- Front corner of a balance's glass draught shield, needed left and right: 6,000 a year.
- Datum: mid-plane of the balance (x) and front face of the front pane (y, rearward).
- Front pane: 3 mm glass, its edge at x 89.2. It is dropped in from above and held without glue.
- Side door: 3 mm glass, inner face at x 93.3. It slides forward until its edge reaches y 8.9, where it must stop and seal against draughts.
- Deck below and cap above, 251.5 mm apart, each with a 3.4 mm hole at x 92.5, y 3.9.
- A frame fits over the top end and leaves room to x 96.8 and y -2.4.
- Load: part of the cap's weight, and a 0.35 kg door pushed shut by hand.
- Wiped with ethanol.

Everything the post does for the glass is the same along its whole height, so it is an extrusion, sawn to 251.5 mm. Aluminium 6063 extrudes to this small section and takes threads in its ends.

A groove 3.5 mm wide holds the front pane dry, with 2.2 mm of the glass inside it. 3 mm float glass may measure 3.2 mm, and the paint is 0.06 mm thick on each side. A groove of 3.25 mm would leave only 3.13 mm, and the thickest panes would not drop in; this one leaves 3.38 mm, with 1.3 mm of metal in front of it. The door's edge lands on the rear face. A thin lip reaches 3 mm further back, 0.25 mm inside the door, so air has to turn a corner to enter.

Both ends are tapped M3, 9 mm deep, on the line of the holes in deck and cap. The thread sits in the thickest part of the section, with about 1.7 mm of metal left to the groove. Because both ends are alike, a post turned end over end fits the opposite corner, and one die serves both sides. Edges are rounded 0.4 mm and the post is painted.

The part in build123d (millimetres):

```python
"""Corner post, as it stands on the right. x runs from the balance's mid-plane; the front pane's front face is at y = 107.1, and z = 0 is half-way up the post."""

from math import radians, tan
from build123d import *

SIDES = (-1, 1)
HUNG = (Align.CENTER, Align.CENTER, Align.MAX)
WALL = 2.5
DECK_Z = 84
GLASS = 3
GLASS_PLAY = 0.25
DOOR_X = 93.3
DOOR_Y = 116
PANE_W = 178.4
PANE_Y = 107.1
POST_X, POST_Y, POST_SCREW = (87, 96.4), 105.3, (92.5, 111)
CAP_Z = 338


def facing(point, way):
    return Plane(point, z_dir=way).location


def holes(places, d, depth):
    """Holes that enter at each place, against its z."""
    with Locations(*places):
        Cylinder(d / 2, depth, align=HUNG, mode=Mode.SUBTRACT)


def tapped(places, d, core, thread, drilled):
    """Blind tapped holes, with the drill's point."""
    holes(places, d, thread)
    holes(places, core, drilled)
    with Locations(*places), Locations((0, 0, -drilled)):
        Cone(0, core / 2, core / 2 / tan(radians(59)), align=HUNG, mode=Mode.SUBTRACT)


POST_L = CAP_Z - WALL - DECK_Z


def post_section():
    (x0, x1), groove, lip = POST_X, PANE_W / 2 + GLASS_PLAY, DOOR_X - GLASS_PLAY
    y0, y1 = PANE_Y - 2 * GLASS_PLAY, PANE_Y + GLASS  # room for glass of 3.2 and two coats of paint
    with BuildSketch() as section:
        Polygon((x0, POST_Y), (x1, POST_Y), (x1, DOOR_Y), (lip, DOOR_Y), (lip, DOOR_Y + 3), (lip - 1.5, DOOR_Y + 3), (lip - 2.5, DOOR_Y - 1), (x0, y1 + 1.4),
                (x0, y1), (groove, y1), (groove, y0), (x0, y0), align=None)
        fillet(section.vertices(), 0.4)
    return section.sketch


with BuildPart() as part:
    extrude(post_section(), POST_L / 2, both=True)
    tapped([facing((*POST_SCREW, s * POST_L / 2), (0, 0, s)) for s in SIDES], 3, 2.5, 9, 11)

result = part.part
```
